In a toy robot's right foot, a motor drives a wheel through three gear stages. Design the case that holds them; a lid closes it at x 17.3. Datum: x outward from the foot's middle, y rearward from the ankle, z up from the floor.

- Shafts (y, z): axle -33, 12; fixed gear pins -22.6, 15.6 and -11.6, 15.8; motor -0.6, 16.0.
- Axle: 3 mm journal, turning. Its road wheel, 24 mm across, has a hub to x 4.5.
- Pins: 2 x 13 mm, outer ends at x 18.5.
- Gears, up to 18.7 mm across, fill x 7.7 to 17. The one on the rear pin starts at x 11.9.
- Motor: 15 (y) x 20 (z) x 25 mm long, front face at x 7.5, loaded from the lid's side. A 10 mm boss stands 2 mm off its back. Two solder tags stand 1.5 mm off its forward face near the back, 3.8 mm above and below centre. They must be solderable afterwards.
- Lid: 2.2 mm thick, held by two 2.3 x 8 mm thread-forming screws at (y, z) -41.7, 20.7 and 9.7, 11.5. It carries the axle's outer end at x 14.7 to 18.5, and the pins' outer ends from x 17.3.
- Foot: its floor reaches up to z 4.3 under the case, with an opening 14 mm long under the axle. A rib backs the case's inner end at x -18.65.
- Up to 25 N on the wheel. No lubrication service. 100,000 a year.

One piece seats the inner end of every shaft, so the gears' spacing there comes from the tool and not from assembly. I choose acetal because the steel axle runs straight in it. With 25 N on the overhung wheel the bearing carries about 40 N, over 3 x 2.2 mm between the lead-ins: about 6 MPa, a tenth of acetal's yield stress.

The road wheel runs beside the forward pin and leaves only 2 mm for its seat. The rear pin's gear starts further out, so a pillar can rise to x 11.7 and grip that pin for 6.2 mm; the pillar also carries the gear's end. Both seats are blind, so each pin is pressed to a floor and needs no gauge.

The motor's pocket is 0.3 mm loose all round at the can's front and, by its draft, 0.04 mm at the back, with small ribs that touch the can: those above and below only at its back. The two ribs that set the gear mesh have no draft, so the motor sits true along its length. Two channels let the tags slide in, and end in windows for the soldering iron.

Walls are 1.1 mm, to fit the foot. Two bosses take the lid's screws, and everything draws along x.

CAD program (build123d, mm):

```python
"""Right gear case. It is drawn as the left one, with x outward, and then mirrored: in the result, outward is -x."""

import cmath
import math
from functools import cache
from build123d import *

OUTER = (1, 0, 0)
THIN = 1.5
DRAFT, CORE_DRAFT, LEAD_IN = 1.0, 0.6, 0.3
PILOT_D = 1.9
BOSS_D = 5.0
WHEEL_D = 24
WHEEL_W = 8
DRIVE_Y = -33
MODULE = 0.5
STAGES = [(10, 34, 19), (10, 34, 1), (8, 36, 1)]  # from the axle back to the motor: pinion, wheel, rise of the line of centres
AXLE_D = 2
AXLE_PLAY = 0.12
PRESS = 0.04
GEAR_PIN = 13
AXLE_JOURNAL = 3
CASE_FLOOR = 7.5
CASE_RIM = 17.3
CASE_WALL = 1.1
GEAR_X = (8, 12.2, 14.8)
MOTOR = (20, 15, 25)
TAG_Z = 3.8
CASE_SCREWS = [(-41.7, 20.7), (9.7, 11.5)]


def slope(degrees):
    return math.tan(math.radians(degrees))


def polar(r, degrees, about=(0, 0)):
    return about[0] + r * math.cos(math.radians(degrees)), about[1] + r * math.sin(math.radians(degrees))


def spot(side, u, v, h=0):
    """The point at u, v across the direction side, and h along it."""
    x, y, z = side
    return Vector(h * x, u, v) if x else Vector(u, h * y, v) if y else Vector(u, v, h * z)


def oblong(u, v, wide, high, r=0):
    return [(u + a * wide / 2, v + b * high / 2, r) for a, b in ((-1, -1), (1, -1), (1, 1), (-1, 1))]


def outline(corners, place, inset=0):
    """Edges through corners (u, v) or (u, v, radius), moved inward by inset; place(u, v) sets them in space."""
    points = [complex(*c[:2]) for c in corners]
    ways = [(b - a) / abs(b - a) for a, b in zip(points, points[1:] + points[:1])]
    turns = [cmath.phase(way / ways[k - 1]) for k, way in enumerate(ways)]
    sense = math.copysign(1, sum(turns))
    inward = [1j * way * cmath.rect(1, -turn / 2) for way, turn in zip(ways, turns)]
    points = [p + sense * n * inset / math.cos(turn / 2) for p, n, turn in zip(points, inward, turns)]
    reaches = [max(c[2] - inset * math.copysign(1, sense * turn), 0.2) * abs(math.tan(turn / 2)) if any(c[2:]) else 0 for c, turn in zip(corners, turns)]
    room = [0.97 * abs(p - points[k - 1]) / max(reaches[k] + reaches[k - 1], 1e-9) for k, p in enumerate(points)]  # two radii share an edge
    bends = []
    for k, p in enumerate(points):
        reach = reaches[k] * min(1, room[k], room[(k + 1) % len(points)])
        bends.append([place(q.real, q.imag) for q in (p - ways[k - 1] * reach, p + inward[k] * reach * math.tan(turns[k] / 4), p + ways[k] * reach)])
    edges = []
    for reach, bend, following in zip(reaches, bends, bends[1:] + bends[:1]):
        if reach:
            edges.append(Edge.make_three_point_arc(*bend))
        edges.append(Edge.make_line(bend[2], following[0]))
    return edges


def pad(side, corners, start, end, inset=0, edge=0, draft=DRAFT):
    """The outline drawn along side from start to end, narrowing by its draft, with a bevel of edge at the end."""
    bevel = end - math.copysign(edge, end - start)
    taper = abs(bevel - start) * slope(draft)
    levels = [(start, 0), (bevel, taper)] + [(end, taper + edge)] * bool(edge)
    rims = [outline(corners, lambda u, v: spot(side, u, v, h), inset + more) for h, more in levels]
    walls = [Face(Wire.make_polygon([a @ 0, a @ 1, b @ 1, b @ 0])) if a.geom_type == GeomType.LINE else Face.make_surface_from_curves(a, b)
             for low, high in zip(rims, rims[1:]) for a, b in zip(low, high)]
    return Solid(Shell([Face(Wire(rims[0])), *walls, Face(Wire(rims[-1]))]))


def turned(side, at, profile, inset=0):
    """The profile (radius, height) revolved about the axis along side through at."""
    section = Face(Wire(outline(profile, lambda r, h: spot(side, at[0] + r, at[1], h), inset)))
    return Solid.revolve(section, 360, Axis(spot(side, *at), side))


def rod(side, at, start, end, d, draft=CORE_DRAFT):
    """A round of diameter d at start, narrowing by its draft toward end; a negative draft widens it."""
    return turned(side, at, [(0, start), (d / 2, start), (d / 2 - abs(end - start) * slope(draft), end), (0, end)])


def bore(side, at, floor, mouth, d):
    """A cored hole of diameter d at its floor, opening by its draft toward the lead-in at its mouth."""
    lead, r = math.copysign(LEAD_IN, mouth - floor), d / 2 + abs(mouth - floor) * slope(CORE_DRAFT)
    return turned(side, at, [(0, floor), (d / 2, floor), (r, mouth - lead), (r + 1.5 * LEAD_IN, mouth + lead / 2), (0, mouth + lead / 2)])


def seat(side, at, start, end, d):
    """A parallel hole with a lead-in at each end."""
    r, flare = d / 2, 1.5 * LEAD_IN
    return turned(side, at, [(0, start - LEAD_IN / 2), (r + flare, start - LEAD_IN / 2), (r, start + LEAD_IN),
                             (r, end - LEAD_IN), (r + flare, end + LEAD_IN / 2), (0, end + LEAD_IN / 2)])


def blind_seat(side, at, floor, mouth, d):
    """A parallel hole for a pressed pin, which stops on its floor."""
    return turned(side, at, [(0, floor), (d / 2, floor), (d / 2, mouth - math.copysign(LEAD_IN, mouth - floor)),
                             (d / 2 + 1.5 * LEAD_IN, past := mouth + math.copysign(LEAD_IN / 2, mouth - floor)), (0, past)])


def cut(*tools):
    add(tools, mode=Mode.SUBTRACT)


def pilot(side, at, mouth, floor):
    """A screw's pilot hole with its lead-in, no deeper than a core pin can stand."""
    deep = min(abs(floor - mouth), 9 * PILOT_D)
    return bore(side, at, mouth + math.copysign(deep, floor - mouth), mouth, PILOT_D - 2 * deep * slope(CORE_DRAFT))


AXLE_Z = WHEEL_D / 2
CENTRES = [(DRIVE_Y, AXLE_Z)]
for pinion_teeth, wheel_teeth, rise in STAGES:
    CENTRES.append(polar(MODULE * (pinion_teeth + wheel_teeth) / 2, rise, CENTRES[-1]))
MOTOR_AT = CENTRES[-1]
MOTOR_BACK, SHAFT_END = CASE_FLOOR - MOTOR[2], CASE_RIM + 1.2
POCKET = oblong(*MOTOR_AT, MOTOR[1] + 0.6, MOTOR[0] + 0.6, 3.4)


def case_outline(inset, start, end):
    """The room round the three wheels and the motor's nose, grown by -inset."""
    rounds = [rod(OUTER, at, start, end, MODULE * (count + 2) + 0.6 - 2 * inset) for at, (_, count, _) in zip(CENTRES, STAGES)]
    return rounds[0].fuse(*rounds[1:], pad(OUTER, POCKET, start, end, inset - 0.15, draft=CORE_DRAFT))


@cache
def make_left_gear_case():
    """Two channels in the motor's pocket let its tags pass, and end in windows where the leads are soldered on."""
    y, z = MOTOR_AT
    pin_floor, tags = SHAFT_END - GEAR_PIN, [(y - MOTOR[1] / 2 - 0.8, z + s * TAG_Z) for s in (-1, 1)]
    with BuildPart() as case:
        add([case_outline(-CASE_WALL, CASE_RIM, CASE_FLOOR - THIN), pad(OUTER, POCKET, CASE_FLOOR - 1, MOTOR_BACK - CASE_WALL, -CASE_WALL, draft=0.8),
             *(rod(OUTER, at, CASE_RIM, CASE_FLOOR - THIN, BOSS_D) for at in CASE_SCREWS), rod(OUTER, CENTRES[0], CASE_FLOOR, WHEEL_W / 2 + 0.7, 5.8),
             *(rod(OUTER, at, CASE_FLOOR - 1, WHEEL_W / 2 + 0.6, 4.6) for at in CENTRES[1:3]),
             *(pad(OUTER, oblong(*at, 2.8, 3, 0.3), CASE_FLOOR - 1, MOTOR_BACK + 6, -CASE_WALL, draft=0.8) for at in tags)])
        pillar = GEAR_X[1] - 0.5
        cut(case_outline(0, CASE_RIM + 1, CASE_FLOOR).cut(rod(OUTER, CENTRES[2], pillar, 6.5, 4.2, -CORE_DRAFT)))
        crush = [pad(OUTER, oblong(y + a * (MOTOR[1] / 2 + 0.5), z + b * (MOTOR[0] / 2 + 0.5), 1, 1), MOTOR_BACK - 1, 9, draft=CORE_DRAFT * abs(b))
                 for a, b in ((1, 0), (-1, 0), (0, 1), (0, -1))]  # the two that set the gears' mesh have no draft
        cut(pad(OUTER, POCKET, CASE_FLOOR + 0.1, MOTOR_BACK, draft=CORE_DRAFT).cut(*crush), rod(OUTER, MOTOR_AT, MOTOR_BACK + 1, MOTOR_BACK - 3, 10.2, 0),
            *(pad(OUTER, oblong(*at, 2.8, 3), CASE_FLOOR + 0.1, MOTOR_BACK + 0.5, draft=CORE_DRAFT) for at in tags))
        cut(seat(OUTER, CENTRES[0], WHEEL_W / 2 + 0.7, CASE_FLOOR, AXLE_JOURNAL + AXLE_PLAY),
            *(blind_seat(OUTER, at, pin_floor, mouth, AXLE_D - PRESS) for at, mouth in zip(CENTRES[1:], (CASE_FLOOR, pillar))),
            *(pilot(OUTER, at, CASE_RIM, CASE_FLOOR) for at in CASE_SCREWS))
    return case.part


piece = make_left_gear_case()

with BuildPart() as other:
    add(piece.mirror(Plane.YZ))

result = other.part
```
